This nut draws an oxygen valve down onto its outlet, and a spanner must be able to reach it with the next valve's axis only 30 mm away. From the sealing plane, the outlet's M14 x 1 right-handed thread runs 10 mm downward, while the valve's tail has a 12.6 mm collar whose upper face lies 4 mm up, a 9.9 mm neck above that, and the valve body 7 mm up. Gas at the 10 bar test pushes the joint apart with 71 N; there are two per machine, 6,000 a year.

Hexagon bar of C360 brass, 17 mm across flats, gives the spanner its flats without milling. It leaves 1.5 mm of wall over the M14 thread. The corners measure 19.6 mm, so about 10 mm stays free between two nuts for the spanner's jaw.

The nut reaches from 8 mm below the sealing plane to 6 mm above it. Its 2 mm web presses on the collar and stops 1 mm short of the valve body. The web's hole is 10.2 mm, which turns freely on the neck.

Just under the web, 2.3 mm of the bore stays plain at 13 mm. It clears the collar and gives the tap room to stop. The thread below overlaps the outlet by nearly 8 mm, ample for 71 N plus tightening. Both ends are chamfered.

CAD program (OpenSCAD, mm):

```openscad
// Valve nut.

$fn = 96;

OUTLET = [14, 1];  // thread diameter and pitch
OUTLET_AF = 17;
NUT_LOW = -8;
NUT_FLOOR = 4;
NUT_TOP = 6;
NIPPLE_D = 10;
eps = 0.01;

// A hexagon bar with corners on the x axis.
module hexagon(across_flats, z0, z1) {
    translate([0, 0, z0])
        linear_extrude(z1 - z0)
            circle(r = across_flats / sqrt(3), $fn = 6);
}

// The chamfered outside of a piece turned from hexagon bar.
function hex_outside(across_flats, z0, z1) =
    let (
        r = across_flats / 2 - 0.3,
        corner = across_flats / sqrt(3) + 0.1,
        drop = (corner - r) * tan(30)
    )
    [[r, z0], [corner, z0 + drop], [corner, z1 - drop], [r, z1]];

function cap_nut_profile(across_flats, size, hole, low = NUT_LOW, floor = NUT_FLOOR, top = NUT_TOP) =
    let (
        r = size[0] / 2,
        core = (size[0] - size[1]) / 2
    )
    concat(
        [[r + 0.3, low]],
        hex_outside(across_flats, low, top),
        [
            [hole / 2, top],
            [hole / 2, floor],
            [core, floor],
            [core, floor - 2.3],
            [r, floor - 2.3],
            [r, low + 0.3]
        ]
    );

intersection() {
    rotate_extrude()
        polygon(cap_nut_profile(OUTLET_AF, OUTLET, NIPPLE_D + 0.2));
    hexagon(OUTLET_AF, NUT_LOW - eps, NUT_TOP + eps);
}
```
